Job: join a glider's wing to the upright shaft that sweeps it. Datum: the shaft's axis at its flange face, x outboard along the wing, y aft, z up.

Shaft: flange 25 across, pilot 9.98 across and 7 high, three M3 threads on a 9 mm radius at 60°, 180° and 300°, and a 3 mm dowel on the same radius at 0°.

Wing: a carbon tube, 7 across, on the line y 0, z 4.5, whose inner end is at x 18. The panel's root face is at x 50. It has a hole for a 3 mm pin at y 18, and 3 mm vents at y −19 and 27 that must stay open. A nose fairing is bonded on along y −14.

The wing swings in a slot through the side of its cover, whose roof is at z 12; over the shaft the cover is hollow past z 20, which leaves room for the heads of the screws. The rear stop is a rubber sleeve, 21 across, which stands at x 31.0, y 31.1 when the wing is stowed, and must touch only just past there. In a pull-out the wing lifts with 40 N at x 224; a knock can put 4 N m on the shaft. Air to −70 °C. Left and right wings together need 100 a year, preferably of one kind.

One part can serve both wings if it is symmetrical about the tube's height, z 4.5. That makes it 9 mm thick, lying on the flange, and it is simply turned over for the right wing. The thickness leaves 0.95 mm of metal above and below the 7.1 mm tube hole, which is 32 mm deep for the bond.

The outline is a 14 mm radius round the shaft, widening to a straight end face from y −14 to 24. That stays between the two vents and takes the pin at y 18, which sets the wing's incidence. The slanting rear edge clears the stop's sleeve by 0.1 mm when the wing is stowed, and so meets it just past there.

At x 27 the lift bends the lug with 40 N × 197 mm = 7.9 N m. Through the lightening holes about 215 mm³ of section modulus remains, so the stress is 37 MPa. The 7075 alloy yields above 400, which is why six holes can be cut out for mass.

It is milled from plate: outline and shaft holes in one set-up, to keep them true to each other, then faced, drilled in the end and anodised.

The model, in OpenSCAD:

```openscad
// Root lug. Its origin is on the shaft's axis at half the lug's thickness, 4.5 above the flange face.

$fn = 96;

eps = 0.01;
BOND = 0.1;  // room for glue, on the diameter
WING_ROOT = 50;
SPAR_D = 7;
SPAR_FROM = 18;
LUG_T = 9;
LUG_R = 14;
LUG_HEEL = 24;
LUG_FILLET = 1.5;
PIN_C = 18;
LUG_WINDOWS = [
    [9, [[27, 11], [38, 11]]],
    [6.5, [for (s = [18:9:45]) [s, -9]]]
];  // lightening holes by diameter
PIVOT_BEARING = 10;
SLIP = 0.02;
PRESS = 0.02;
FLANGE_R = 9;
LUG_SCREWS = [for (a = [60, 180, 300]) FLANGE_R * [cos(a), sin(a)]];

// Holes through the lug at each place.
module holes(places, d) {
    for (p = places)
        translate([p[0], p[1], -LUG_T / 2 - eps])
            cylinder(d = d, h = LUG_T + 2 * eps);
}

// A hole along the span, from s to the wing root's face.
module spanwise_hole(s, c, d) {
    translate([s, c, 0])
        rotate([0, 90, 0])
            cylinder(d = d, h = WING_ROOT - s + eps);
}

module lug_outline() {
    offset(r = LUG_FILLET)
        offset(delta = -LUG_FILLET)
            hull() {
                circle(LUG_R);
                polygon([[0, -LUG_R], [WING_ROOT, -LUG_R], [WING_ROOT, LUG_HEEL]]);
            }
}

module lug() {
    difference() {
        linear_extrude(LUG_T, center = true)
            lug_outline();
        holes([[0, 0]], PIVOT_BEARING);
        holes(LUG_SCREWS, 2 * 1.7);
        holes([[FLANGE_R, 0]], 3 + SLIP);  // dowel
        for (w = LUG_WINDOWS)
            holes(w[1], w[0]);
        spanwise_hole(SPAR_FROM, 0, SPAR_D + BOND);
        spanwise_hole(WING_ROOT - 6, PIN_C, 3 - PRESS);
    }
}

lug();
```
